Four stacker frames turn together on one spindle. This is the part that joins them. Positions in mm from the turning axis, on the part's underside.

- Spindle: 35 mm spigot, 5 high; six M5 on 25.5 mm radius from 15°; a 4 mm dowel at 45°.
- Frames, one on each side, below: M5 at 115 out and 0, ±88 across; 4 mm dowels at ±76.
- Cables rise from each frame 106 or more out, 8 to 70 each side of its middle.
- Four pressed bronze bushes, 14 mm outside, 8 long, at 89 mm on the frames' middle lines, slide over a fixed locking pin.
- Stop post: M4 at 47 mm radius, -45°.
- Above: four M3 standoffs, 76 x 100 mm apart.
- One more cable rises through the spindle. Its tie mount sits above, on an M4 screw at x = 48, y = -9.
- The cover leaves ±131 mm.
- Each frame may carry 5 kg at 241 mm, with none opposite.
- 250 a year; visible edges black.

The frames' dowels, the spindle's dowel and the locking bushes must agree, or a stack misses its place. So I mill one plate of 6061-T6 and make all those holes in it. It is 252 mm square, inside the cover, and 8 mm thick, so each bush is held over its full length.

Strength is no issue. One loaded frame bends the plate with 49 x (241 - 41) = 9,800 N mm at 41 mm out. There 144 mm of width is left between the openings, which gives about 6 MPa. That allows eight 38 mm windows, which take out 0.2 kg of turning mass.

Notches 56 mm wide, two on each side, are open to the edge, so a finished cable with its plug can be laid in. The frame and spindle screws pass from above through clearance holes; the dowels, not the screws, set position. The plate is black anodised.

The part in FreeCAD (millimetres):

```python
"""Rotor plate. It turns about Z; its underside, the brief's datum, lies at z = 182."""

import math
import FreeCAD as App
import Part
from FreeCAD import Vector

FRAME_TOP = 182
FRAME_BOLT_X, FRAME_DOWEL_X, FRAME_BOLT_Y = (-88, 0, 88), 76, 115
FRAME_POCKET_X = 39
FRAME_POCKET_L = 62
MAIN_BEARING = (35, 62, 14)
PEG_R = 47
PEG_ANGLE = -45
SPINDLE_BOLT_R = 25.5
SPINDLE_DOWEL_ANGLE = 45
STATION_R = 89
STATION_BUSH = (10, 14)
ROTOR_HALF, ROTOR_T, ROTOR_R, ROTOR_WINDOW, ROTOR_WINDOW_AT, WIRE_UP_Y = 126, 8, 12, 38, (41, 82), 117
ROTOR_TIE = (48, -9)
HUB_BOARD_SCREWS = (76, 100)
LEAD_IN = {"bore": 0.5, "ream": 0.3}
DOWEL_SLIP = 4.03
CLEAR = {2: 2.4, 2.5: 2.9, 3: 3.4, 4: 4.5, 5: 5.5, 6: 6.6}
PITCH = {2: 0.4, 2.5: 0.45, 3: 0.5, 4: 0.7, 5: 0.8, 6: 1, 8: 1.25}
UP = Vector(0, 0, 1)
STATIONS = [App.Placement(Vector(0, 0, 0), App.Rotation(UP, 90 * k)) for k in range(4)]


def polar(r, degrees):
    return r * math.cos(math.radians(degrees)), r * math.sin(math.radians(degrees))


def square(dx, dy, x=0, y=0):
    """The four corners of a hole pattern dx by dy about (x, y)."""
    return [(x + i * dx / 2, y + j * dy / 2) for i in (-1, 1) for j in (-1, 1)]


def drilled(holes):
    """The room of each hole: (mouth, way in, diameter, depth, kind). A blind tapped hole is drilled three pitches deeper; seats and dowel holes get a lead-in."""
    room = []
    for mouth, way, d, depth, kind in holes:
        room.append(Part.makeCylinder(d / 2, depth, mouth, way))
        if lead_in := LEAD_IN.get(kind.split()[0]):
            room.append(Part.makeCone(d / 2 + lead_in, d / 2, lead_in, mouth, way))
        if kind == "tap":
            core = d - PITCH[d]
            room.append(Part.makeCylinder(core / 2, depth + 3 * PITCH[d], mouth, way))
    return room


SPINDLE_BOLTS = [polar(SPINDLE_BOLT_R, 15 + 60 * k) for k in range(6)]
SPINDLE_DOWEL = polar(SPINDLE_BOLT_R, SPINDLE_DOWEL_ANGLE)


def at_stations(places):
    turned = [turn.multVec(Vector(x, y, 0)) for turn in STATIONS for x, y in places]
    return [(p.x, p.y) for p in turned]


FRAME_BOLTS = at_stations([(x, -FRAME_BOLT_Y) for x in FRAME_BOLT_X])
FRAME_DOWELS = at_stations([(i * FRAME_DOWEL_X, -FRAME_BOLT_Y) for i in (-1, 1)])
STATION_BUSHES = at_stations([(0, STATION_R)])
ROTOR_HOLES = [(Vector(x, y, FRAME_TOP), UP, d, ROTOR_T, kind) for places, d, kind in (
    (FRAME_BOLTS + SPINDLE_BOLTS, CLEAR[5], "through"),
    (FRAME_DOWELS + [SPINDLE_DOWEL], DOWEL_SLIP, "ream through"),
    ([(0, 0)], MAIN_BEARING[0], "bore through"),
    (STATION_BUSHES, STATION_BUSH[1], "bore through"),
    ([polar(PEG_R, PEG_ANGLE)], CLEAR[4], "through"),
    ([ROTOR_TIE], 4, "tap through"),
    (square(*HUB_BOARD_SCREWS), 3, "tap through")) for x, y in places]


def rounded_block(length, width, r, x=0, y=0):
    """A block as thick as the plate, centred on (x, y), with its upright edges rounded."""
    block = Part.makeBox(length, width, ROTOR_T, Vector(x - length / 2, y - width / 2, FRAME_TOP))
    return block.makeFillet(r, [e for e in block.Edges if e.BoundBox.ZLength > ROTOR_T / 2])


def rotor_plate_blank():
    plate = rounded_block(2 * ROTOR_HALF, 2 * ROTOR_HALF, ROTOR_R)
    openings = []
    for x, y in at_stations([(i * ROTOR_WINDOW_AT[0], -ROTOR_WINDOW_AT[1]) for i in (-1, 1)]):
        openings.append(Part.makeCylinder(ROTOR_WINDOW / 2, ROTOR_T, Vector(x, y, FRAME_TOP)))
    for i in (-1, 1):  # the frames' cables rise here
        notch = rounded_block(FRAME_POCKET_L - 6, 34, 7, i * FRAME_POCKET_X, -WIRE_UP_Y - 10)
        openings += [notch.transformed(turn.toMatrix()) for turn in STATIONS]
    return plate.cut(openings)


blank = rotor_plate_blank()
holes = ROTOR_HOLES

result = blank.cut(drilled(holes)).removeSplitter()
Part.show(result)
```
